An inductive switch tells a lathe loader that its gripper head is coming to the end of its swing. It switches as the shock absorber starts to brake, and the control then waits 0.3 s for the stop. This piece holds the switch over the steel dog that arrives there.

- Switch: M8 × 1 thread, 36 mm long, range 1.5 mm. Its axis is parallel to the head's swivel axis, which leans 45° from upright; all heights here are measured along it. It lies 6 mm in front of the mounting face, and the sensing face must be set 1 mm above the dog's top.
- Mounting face: a 1.5 mm shim on a vertical pad 26 mm wide, from 8.5 to 36.5 mm above the dog's top. Two M4 threads lie 8 mm left of the switch axis, 13.5 and 22.5 mm above the dog's top.
- The fitter must be able to reset the switch's height from the front without loosening the holder.
- Coolant and chips.
- Two per head, 400 a year; the same piece serves both ends.

Height is the setting that matters, with 1 mm of gap in a 1.5 mm range. The switch therefore slides in a reamed 8 mm hole and is clamped, rather than screwed through a thread. A 1 mm slit opens the hole to the right, and an M3 screw across the slit closes it. Both mounting screws are on the left, so loosening the clamp leaves the holder tight.

The block is 26 × 18 × 13 mm, which leaves 2 mm behind the switch and 3 mm in front. All three heads are sunk in the front face, where one key direction reaches them. It is milled from 6061-T6: the hole is reamed while the block is still solid, and the slit is cut last.

CAD program (build123d, mm):

```python
"""Switch holder.

The origin lies on the head's swivel axis, and z runs up that axis. The switch axis is at x = 0, y = -55,
the mounting face at y = -49 with the front towards -y, and the dog's top at z = 17.5.
"""

import math
from dataclasses import dataclass
from build123d import *

DOWN = Vector(0, 0, -1)
PITCH = {3: 0.5, 4: 0.7, 5: 0.8, 6: 1.0}
CLEAR = {3: 3.4, 4: 4.5, 5: 5.5, 6: 6.6}
SINK = {3: 6, 4: 7.5, 5: 9.5, 6: 11}
POINT, REAM_SHORT = 140, 0.8  # a reamer stops this far short of the drill
PAD_Y = 47.5
SWITCH_D = 8
SWITCH_Y = 55
HOLDER_L, HOLDER_W, HOLDER_Y, HOLDER_R, SLIT = 26, (26.5, 44.5), 62, 3.5, 1
HOLDER_SCREWS, PINCH_SCREW = [(-8, 31), (-8, 40)], (8, 35.5)
SHIM_T = 1.5
HOLDER_BACK, HOLDER_MIDDLE = PAD_Y + SHIM_T, sum(HOLDER_W) / 2


def facing(point, way):
    """The place at a point whose z points that way."""
    return Location(Plane(point, z_dir=way))


@dataclass
class Holes:
    """A line of a piece's hole table: like holes that start at spots and run one way."""

    name: str
    spots: list
    way: Vector
    d: float  # drill, reamer or thread
    depth: float  # at full diameter
    thread: float = 0  # tapped depth
    pitch: float = 0
    reamed: bool = False
    sink: tuple = (0, 0)  # counterbore: diameter, depth
    lead: float = 0  # chamfer at the mouth
    flat: bool = False  # flat bottom
    above: float = 0  # metal that stands over the mouth

    def __post_init__(self):
        self.spots, self.way = [Vector(s) for s in self.spots], Vector(self.way).normalized()
        self.pitch = self.pitch or (PITCH[self.d] if self.thread else 0)
        self.drill = round(self.d - 0.2, 1) if self.reamed else round(self.d - self.pitch, 2)
        self.drilled = self.depth + REAM_SHORT * self.reamed

    def outline(self):
        mouth = (self.sink[0] or self.d) / 2
        points = [(0, -self.above), (mouth + self.lead, -self.above), (mouth + self.lead, 0), (mouth, self.lead)]
        if self.sink[0]:
            points += [(mouth, self.sink[1]), (self.d / 2, self.sink[1])]
        if self.thread or self.reamed:
            points += [(self.d / 2, self.thread or self.depth), (self.drill / 2, self.thread or self.depth)]
        tip = 0 if self.flat else self.drill / 2 / math.tan(math.radians(POINT / 2))
        return list(dict.fromkeys([*points, (self.drill / 2, self.drilled), (0, self.drilled + tip)]))

    def places(self, sunk=None):
        """Where screws or pins sit: on the counterbore's floor, or that far into the hole."""
        return [facing(s + self.way * (self.sink[1] if sunk is None else sunk), -self.way) for s in self.spots]


def screw_holes(name, spots, way, m, thickness, sunk=0, **more):
    return Holes(name, spots, way, CLEAR[m], thickness + 0.3, sink=(SINK[m], sunk) if sunk else (0, 0), **more)


def table(*lines):
    return {line.name: line for line in lines}


def section(outline, plane=Plane.XZ):
    with BuildSketch(plane) as sketch:
        Polygon(*outline, align=None)
    return sketch.sketch


def drill(holes):
    """Cuts a hole table into the piece that is being built."""
    for line in holes.values():
        with BuildPart() as tool:
            revolve(section(line.outline()), Axis.Z)
        with Locations(*[facing(spot, line.way) for spot in line.spots]):
            add(tool.part, mode=Mode.SUBTRACT)


Y_WAY = Vector(0, 1, 0)
HOLDER_HOLES = table(
    Holes("switch seat", [(0, -SWITCH_Y, HOLDER_W[1])], DOWN, SWITCH_D, HOLDER_W[1] - HOLDER_W[0] + 0.5, reamed=True, lead=0.3),
    screw_holes("screw holes", [(u, -HOLDER_Y, w) for u, w in HOLDER_SCREWS], Y_WAY, 4, HOLDER_Y - HOLDER_BACK, 4.5),
    screw_holes("pinch hole", [(PINCH_SCREW[0], -HOLDER_Y, PINCH_SCREW[1])], Y_WAY, 3, HOLDER_Y - SWITCH_Y - SLIT / 2, 3.5),
    Holes("pinch thread", [(PINCH_SCREW[0], -HOLDER_BACK, PINCH_SCREW[1])], -Y_WAY, 3, SWITCH_Y - HOLDER_BACK, thread=SWITCH_Y - HOLDER_BACK),
)

with BuildPart() as holder:
    with BuildSketch(Plane.XZ.offset(HOLDER_BACK)):
        with Locations((0, HOLDER_MIDDLE)):
            RectangleRounded(HOLDER_L, HOLDER_W[1] - HOLDER_W[0], HOLDER_R)
    extrude(amount=HOLDER_Y - HOLDER_BACK)
    with Locations((HOLDER_L / 2, -SWITCH_Y, HOLDER_MIDDLE)):
        Box(HOLDER_L, SLIT, HOLDER_L, mode=Mode.SUBTRACT)
    drill(HOLDER_HOLES)

result = holder.part
```
